Under a microscope a motor turns the objective turret through two open gears, right above the wafer. They need a cover that keeps fingers out of the mesh and catches their wear. The carrier's face leans 15° from level, with the pinion on the high side. Measured square down from that face, the large gear, 90 mm across its tips, lies 1 to 7 mm deep, and the turret below it is 84 mm across down to 13 mm. The pinion's axis is 54 mm from the turret's; its teeth are 22 mm across at the same depth and its 14 mm hub ends 14 mm deep. Beside the pinion the carrier is 44 mm wide and has an M3 thread in each flank, 4 mm above the face and in line with the pinion's axis. The cover goes on from below over the turret. Forty a year.

Two joined cups of different depth, a lip and two ears make an awkward shape to mill, and 40 a year will not pay for a mould. So I have it sintered in PA12 powder, which needs no supports and is tough at 1.5 mm walls.

The cups are 92 and 24 mm inside, 1 mm clear of the teeth all round, and 8 mm deep. Below that the small one narrows to 18 mm, 2 mm clear of the pinion's hub all round, and goes on to 15 mm deep, closed below the hub.

Under the large gear a lip reaches in to 85.2 mm, 0.6 mm from the turret. It catches what falls from the teeth, yet lets the cover slide on from below. Were the pinion's cup 24 mm wide all the way down, the turret's opening would nick it and leave a slit about 7 mm wide beside the turret. Dust would escape there, for the face leans that way. In the 8 mm from the teeth to the floor of the pinion's cup, wear drifts 2.1 mm toward the turret. What leaves the mesh 44 mm from the turret's axis would come down at 41.9 mm, but the floor would end at 42.6 mm, so it would drop toward the wafer.

That is why the cup narrows just below the teeth. It keeps its whole 1.5 mm wall beside the turret, and the lip runs on under the mesh. There the wear falls only 1 mm and drifts 0.3 mm, so it comes down at 43.7 mm, on the lip. Only the 0.6 mm gap round the turret stays open to fine dust.

Two ears, 2.8 mm thick, straddle the 44 mm carrier and take an M3 screw each. They are 44.4 mm apart, for sintering can take 0.3 mm off that, and a gap of exactly 44 mm could jam. The screws draw the ears in. The carrier covers the mesh from above.

The part in build123d (millimetres):

```python
"""Gear cover. Guards the nosepiece's gears; its lip catches their wear"""

from build123d import *

CLEARANCE = {2.5: 2.9, 3: 3.4, 3.5: 3.9, 4: 4.5, 5: 5.5, 6: 6.6, 8: 9, 10: 11}
CAP_HEAD = {2.5: 4.5, 3: 5.5, 3.5: 8, 4: 7, 5: 8.5, 6: 10, 8: 13}
X, Y, Z = Vector(1, 0, 0), Vector(0, 1, 0), Vector(0, 0, 1)
ORIGIN = (0, 0, 0)
ADD = Mode.ADD
CUT = Mode.SUBTRACT


def about(centre, size):
    return centre - size / 2, centre + size / 2


def both(half):
    return -half, half


def mid(span):
    return sum(span) / 2


def facing(origin, z_dir, x_dir=None):
    return Location(Plane(origin=origin, x_dir=x_dir, z_dir=z_dir))


def point_in(at, point):
    return (at * Pos(*point)).position


def way_in(at, way):
    return point_in(at, way) - at.position


def block(x, y, z, mode=ADD):
    """A box between two x, two y and two z."""
    with Locations((mid(x), mid(y), mid(z))):
        Box(abs(x[1] - x[0]), abs(y[1] - y[0]), abs(z[1] - z[0]), mode=mode)


def rod(starts, way, d, length, mode=ADD):
    """A cylinder from one point, or from each of a list."""
    with Locations(*[facing(p, way) for p in (starts if isinstance(starts, list) else [starts])]):
        Cylinder(d / 2, length, align=(Align.CENTER, Align.CENTER, Align.MIN), mode=mode)


def bore(starts, way, d, depth):
    rod(starts, way, d, depth, CUT)


def across(axis, span):
    """The sketch plane square to an axis; its u and v are the other two axes in the order x, y, z."""
    return {"x": Plane.YZ.offset(span[0]), "y": Plane.XZ.offset(-span[1]), "z": Plane.XY.offset(span[0])}[axis]


def prism(axis, outline, span, mode=ADD):
    """An outline of (u, v) or (u, v, corner radius), drawn out along an axis."""
    with BuildSketch(across(axis, span)) as section:
        Polygon(*[corner[:2] for corner in outline], align=None)
        for u, v, radius in (corner for corner in outline if len(corner) == 3):
            fillet(section.vertices().sort_by_distance((u, v, 0))[0], radius)
    extrude(section.sketch, span[1] - span[0], dir=across(axis, span).z_dir, mode=mode)


def slab(axis, u, v, span, radius, mode=ADD):
    """A rectangle with round corners, drawn out along an axis."""
    prism(axis, [(u[0], v[0], radius), (u[1], v[0], radius), (u[1], v[1], radius), (u[0], v[1], radius)], span, mode)


class Screws:
    """Like screws: `heads` lie on the outer face, `way` points out of it, `grip` is the thickness clamped, `sink` the counterbore."""
    def __init__(self, d, length, heads, way, grip, sink=0, kind="Cap screw"):
        self.d, self.length, self.heads, self.way = d, length, heads, way
        self.grip, self.sink, self.kind = grip, sink, kind

    @property
    def piece(self):
        return f"{self.kind} {'' if self.kind == 'Tapping screw' else 'M'}{self.d:g}x{self.length:g}"

    def at_depth(self, depth):
        return [Vector(*head) - self.way * depth for head in self.heads]

    def moved(self, at):
        heads = [point_in(at, head) for head in self.heads]
        return Screws(self.d, self.length, heads, way_in(at, self.way), self.grip, self.sink, self.kind)

    def seen_from(self, at):
        return self.moved(at.inverse())


def buttons(d, length, heads, way, grip):
    return Screws(d, length, heads, way, grip, kind="Button screw")


def clear(*sets):
    """Clearance holes and counterbores in the piece that the screws clamp."""
    for s in sets:
        bore(s.at_depth(0), -s.way, CLEARANCE[s.d], s.grip)
        if s.sink:
            bore(s.at_depth(0), -s.way, CAP_HEAD[s.d] + (0.5 if s.d < 4 else 1), s.sink)


NOSE_MODULE = 1
NOSE_TEETH = 88
PINION_TEETH = 20
NOSE_MOTOR_AT = facing((0, -NOSE_MODULE * (NOSE_TEETH + PINION_TEETH) / 2, 8), -Z, X)
CARRIER_W, TURRET_R, GEAR_COVER_WALL = 44, 42, 1.5
EAR_PLAY = 0.2  # on each side of the carrier, for sintering; the screws draw the ears in
GEAR_COVER_SCREWS = [buttons(3, 8, [(side * (CARRIER_W / 2 + 3), NOSE_MOTOR_AT.position.Y, 4)], X * side, 3) for side in both(1)]

y, wall = NOSE_MOTOR_AT.position.Y, GEAR_COVER_WALL
rooms = [(ORIGIN, NOSE_MODULE * (NOSE_TEETH + 2) + 2, 8), (Y * y, NOSE_MODULE * (PINION_TEETH + 2) + 2, 8),
         (Y * y, 18, 15)]  # narrow round the pinion's hub, so that the lip runs on under the mesh
with BuildPart() as part:
    slab("x", about(y, 16), (-3, 8), both(CARRIER_W / 2 + 3), 2)
    block(both(CARRIER_W / 2 + EAR_PLAY), about(y, 16), (0, 8), CUT)
    for centre, d, depth in rooms:
        rod(centre, -Z, d + 2 * wall, depth + wall)
    for centre, d, depth in rooms:
        bore(centre, -Z, d, depth)
    bore(ORIGIN, -Z, 2 * TURRET_R + 1.2, 20)
    clear(*GEAR_COVER_SCREWS)

result = part.part
```
